Design the lid that closes the bearing bore in the tail pedestal of a tilting table and lets two motor leads out along the tilt axis. Depths count inward from the pedestal's end face.

- Pedestal: a recess 82 mm across and 3 mm deep, then a 62 mm bore whose mouth has a 1 mm chamfer. Four M3 threads, 8 mm deep, lie on 74 mm in the recess floor.
- A hollow journal turns in the bore; its end lies at 19.5 mm.
- Leads: gripped on the axis by an M25 × 1.5 cable gland. Its thread reaches 9 mm in from its seat, and its sealing ring is 30 mm across. The leads twist by 112 degrees each way, so the gland must not turn.
- Flood coolant and chips strike the outside: IP54.
- It comes off when the bearing is serviced.
- The maker turns in house and needs 300 a year.

Closing the bore and holding the gland are both jobs for a round lid, so it is turned from 6061-T6 bar. The load is only the twist of two leads, and aluminium does not rust in coolant.

The lid is 10 mm thick in the middle. The gland's 9 mm thread screws fully into it and needs no locknut inside. The inner face still stays 9.5 mm from the turning journal.

A 3 mm flange fills the recess, so the lid lies flush and chips find no ledge at its rim. A 61.9 mm spigot centres it in the bore.

The O-ring sits round the spigot. On the recess floor only 3.3 mm remain between the bore's chamfer and the screw holes, too narrow for a 2.7 mm groove with walls. On the spigot, the 2 mm cord is squeezed into 1.5 mm, and the four screw holes lie outside the seal. The groove is centred 6.5 mm deep, past the chamfer that leads the ring in.

The model, in OpenSCAD:

```openscad
// Tail cover.

$fn = 180;

CLEAR_3 = 3.4;
GROOVE = [2.7, 1.5];  // width and depth, for 15 to 25 % of squeeze
BALL_OD = 62;
TAIL_LID_D = 82;
TAIL_LID_SPIGOT = BALL_OD;
TAIL_LID_PCD = 74;
TAIL_LID_SCREWS = 4;
LID_T = 3;
LID_L = 10;
LID_GROOVE = -6.5;
LID_PLAY = 0.6;
GLAND_D = 25;
eps = 0.01;

// The half section of a turned piece, from corners [diameter, z] or [diameter, z, chamfer].
function section(corners) =
    let (plain = [for (c = corners) [c[0] / 2, c[1]]], n = len(plain))
    [for (k = [0 : n - 1])
        let (p = plain[k])
        each len(corners[k]) == 2
            ? [p]
            : [for (q = [plain[(k + n - 1) % n], plain[(k + 1) % n]])
                p + (q - p) * corners[k][2] / norm(q - p)]];

module turned(corners) {
    rotate_extrude() polygon(section(corners));
}

module tube(inner, outer, z0, z1) {
    turned([[inner, z1], [outer, z1], [outer, z0], [inner, z0]]);
}

module ring_groove(bore, z) {
    width = GROOVE[0];
    depth = GROOVE[1];
    tube(bore - 2 * depth, bore + 1, z - width / 2, z + width / 2);
}

TAIL_COVER = [
    [GLAND_D, 0],
    [TAIL_LID_D - LID_PLAY, 0, 0.3],
    [TAIL_LID_D - LID_PLAY, -LID_T, 0.3],
    [TAIL_LID_SPIGOT - 0.1, -LID_T],
    [TAIL_LID_SPIGOT - 0.1, -LID_L, 0.6],
    [GLAND_D, -LID_L],
];

difference() {
    turned(TAIL_COVER);
    ring_groove(TAIL_LID_SPIGOT, LID_GROOVE);
    for (k = [0 : TAIL_LID_SCREWS - 1])
        rotate([0, 0, k * 360 / TAIL_LID_SCREWS])
            translate([TAIL_LID_PCD / 2, 0, -LID_T - eps])
                cylinder(d = CLEAR_3, h = LID_T + 2 * eps);
}
```
